Design the top jaw that touches the work on an 8-inch air chuck; the user cuts it to suit parts from 15 to 180 mm across and replaces it when it is used up, so we need 3,600 a year. It sits on a serrated carrier, 34.95 mm wide, with 1.5 mm x 60° teeth from 43 to 110 mm off the chuck's axis, where a T-nut neck 13.95 mm wide stands 4 mm above the jaw's tooth tips and takes two M12 cap screws 25 mm apart, heads 18 mm across and 12 mm high. Three jaws close toward the centre at 120°, each pressing with 16 kN, over a cover that comes within 0.4 mm of the tooth tips. Up to 52 mm of height is free above the seat.

The user has to bore this jaw, so it stays soft: C45, milled from flat bar with no heat treatment.

It is 95 x 35 x 37 mm, as wide as its carrier. The nose is a 16 mm flat between bevels that lie parallel to those of the neighbouring jaws. The corners of three such flats meet only at 8 / tan 60° = 4.6 mm from the axis, so 15 mm work is gripped with room to spare.

The 13 mm screw holes have 19 mm counterbores, 22 mm deep. That leaves 10 mm of steel between each head and the key groove, and 10 mm above the head that can be cut away for steps.

Underneath, a 14 mm key groove, 5 mm deep, clears the top of the T-nut by 1 mm. The serration is milled with a pointed cutter and lets the jaw be set in 1.5 mm steps. Under the nose the teeth give way to a 1.5 mm relief.

The part in CadQuery (millimetres):

```python
"""Soft jaw; x runs outward from its nose, not from the chuck's axis, and heights are from its tooth tips."""

from math import radians, tan
import cadquery as cq

TOOTH_PITCH, TOOTH_ANGLE, TOOTH_CROP = 1.5, 60, 0.25    # this jaw's roots are pointed
TOOTH_FULL = TOOTH_PITCH / 2 / tan(radians(TOOTH_ANGLE / 2))
TOOTH_H = TOOTH_FULL - TOOTH_CROP
JAW_L, JAW_W, JAW_H = 95, 35, 37
NOSE_W, NOSE_ANGLE = 16, 30
NOSE_RELIEF_L, NOSE_RELIEF_H = 9.5, 1.5
KEY_W, KEY_H = 14, 5
JAW_HOLE_X, JAW_HOLE_PITCH = 46, 25
JAW_HOLE_D, JAW_SINK_D, JAW_SINK_H, JAW_SINK_EDGE = 13, 19, 22, 1
JAW_EDGE, JAW_FOOT_EDGE = 0.6, 1.1
NOSE_L = (JAW_W - NOSE_W) / 2 * tan(radians(NOSE_ANGLE))
JAW_HOLES = (JAW_HOLE_X, JAW_HOLE_X + JAW_HOLE_PITCH)
JAW_TEETH = round((JAW_L - NOSE_RELIEF_L) / TOOTH_PITCH) + 1


def tooth_gaps(last_x, count):
    """The V-gaps of a serration with its teeth pointing down, as a sketch in x and z."""
    half = TOOTH_H * tan(radians(TOOTH_ANGLE / 2))
    return (
        cq.Sketch()
        .push([(last_x - k * TOOTH_PITCH, 0) for k in range(count)])
        .polygon([(-half, 0), (half, 0), (0, TOOTH_H), (-half, 0)])
    )


side = JAW_W / 2
jaw = (
    cq.Workplane("XY")
    .polyline([(0, -NOSE_W / 2), (NOSE_L, -side), (JAW_L - JAW_EDGE, -side), (JAW_L, JAW_EDGE - side),
               (JAW_L, side - JAW_EDGE), (JAW_L - JAW_EDGE, side), (NOSE_L, side), (0, NOSE_W / 2)])
    .close()
    .extrude(JAW_H)
    .faces(">Z").edges().chamfer(JAW_EDGE)
)

# Underside: key groove, broken long edges, relief under the nose and serration
key = cq.Workplane("YZ").rect(KEY_W, 2 * KEY_H).extrude(JAW_L)
foot_edges = (
    cq.Workplane("YZ")
    .pushPoints([(side, 0), (-side, 0)])
    .polygon(4, 2 * JAW_FOOT_EDGE)
    .extrude(JAW_L)
)
relief = (
    cq.Workplane("XZ")
    .rect(NOSE_RELIEF_L, NOSE_RELIEF_H, centered=False)
    .extrude(side, both=True)
)
serration = (
    cq.Workplane("XZ")
    .placeSketch(tooth_gaps(JAW_L, JAW_TEETH))
    .extrude(side, both=True)
)
jaw = jaw.cut(key).cut(foot_edges).cut(relief).cut(serration)

jaw = (
    jaw.faces(">Z").workplane(origin=(0, 0, JAW_H))
    .pushPoints([(x, 0) for x in JAW_HOLES])
    .cboreHole(JAW_HOLE_D, JAW_SINK_D, JAW_SINK_H)
    .faces(">Z").edges("%CIRCLE").chamfer(JAW_SINK_EDGE)
)

result = jaw
```
